Equipment on a drone's landing legs is held by pairs of half-clamps, with no holes in the legs. One aircraft needs nine of this half, 9,000 a year.
- Leg: a tube 19.05 mm outside.
- Opposite each one sits either another of the same or a battery-socket holder. Both have M3 holes 13.5 mm to each side of the leg's axis.
- Flat bracket plates for the pump and its regulator lie on some of them, on the same M3 screws, and must not rock.
- Worst load: the battery plug pushes or pulls the holder with 100 N across the leg, 18 mm off its axis, and tries to turn the clamp.
- The position along the leg is set at assembly.
- Vibration, pesticide, wash water.

With 9,000 a year a mould pays, and a single shape for every place keeps it to one tool. I use glass-filled nylon, which clamps firmly and doesn't corrode against the leg.

The part is a half-ring 10 mm wide and 23 mm across, with a wall of 2 mm. It ends 0.4 mm short of the leg's axis, so two halves leave a 0.8 mm gap and the screws always grip the tube.

The plug's torque is 100 N x 18 mm = 1.8 N m. With a friction of 0.2 on both halves at 9.5 mm radius, the halves must be pressed together with about 470 N, or 240 N a screw. An M3 gives that easily.

The 8 mm screw bosses end level with the ring's crown, 11.5 mm from the axis. A plate therefore rests on three places in line and isn't bent by its screws. A 3 mm rib joins bosses and ring. All faces draw straight out of the mould.

CAD program (build123d, mm):

```python
"""Saddle."""

import math
from build123d import *

DRAFT = 1
PIN_DRAFT = 0.6
M3_CLEAR = 3.4
LEG_D = 19.05
TEE_D = 24
HALF_GAP = 0.4
SADDLE_D, SADDLE_W, SADDLE_PITCH, SADDLE_BOSS = 23, 10, 27, 8
BASE = (Align.CENTER, Align.CENTER, Align.MIN)
Y = Vector(0, 1, 0)
Z = Vector(0, 0, 1)
SIDES = (1, -1)


def tan(angle):
    return math.tan(math.radians(angle))


def corners(x, y):
    return [(x, y), (-x, y), (-x, -y), (x, -y)]


def peg(d, at, way, length, draft=0, mode=Mode.ADD):
    """A round boss that narrows by its draft."""
    with Locations(Plane(at, z_dir=way)):
        if draft:
            Cone(d / 2, d / 2 - length * tan(draft), length, align=BASE, mode=mode)
        else:
            Cylinder(d / 2, length, align=BASE, mode=mode)


def bore(d, at, way, length, draft=0):
    peg(d, at, way, length, draft, Mode.SUBTRACT)


def outline(points, plane=Plane.XY, radius=0):
    with BuildSketch(plane) as sketch:
        with BuildLine():
            Polyline(*points, close=True)
        make_face()
        if radius:
            fillet(sketch.vertices(), radius)
    return sketch.sketch


def pad(width, depth, at, height, radius=0, draft=DRAFT, mode=Mode.ADD):
    """A drafted block that rises, or hangs, from its widest face."""
    sections = []
    for rise in (0, height):
        less = abs(rise) * tan(draft)
        sections.append(outline(corners(width / 2 - less, depth / 2 - less), Plane(Vector(at) + Z * rise), radius))
    loft(sections, ruled=True, mode=mode)


def half_sleeve(way, start, end, d=TEE_D):
    """Half of a sleeve round a tube along way, with drafted ends."""
    with BuildPart() as sleeve:
        peg(d, way * (start - 1), way, end - start + 2)
        split(bisect_by=Plane.XY.offset(HALF_GAP))
        for at, out in ((start, -way), (end, way)):
            split(bisect_by=Plane(way * at, z_dir=out + Z * tan(DRAFT)), keep=Keep.BOTTOM)
    return sleeve.part


height = SADDLE_D / 2

with BuildPart() as clamp:
    add(half_sleeve(Y, -SADDLE_W / 2, SADDLE_W / 2, SADDLE_D))
    for side in SIDES:
        peg(SADDLE_BOSS, (side * SADDLE_PITCH / 2, 0, HALF_GAP), Z, height - HALF_GAP, DRAFT)
    pad(SADDLE_PITCH, 3, (0, 0, HALF_GAP), SADDLE_D / 2 - HALF_GAP - 0.5)
    bore(LEG_D, (0, -SADDLE_W, 0), Y, 2 * SADDLE_W)
    for side in SIDES:
        bore(M3_CLEAR, (side * SADDLE_PITCH / 2, 0, height), -Z, height, PIN_DRAFT)

result = clamp.part
```
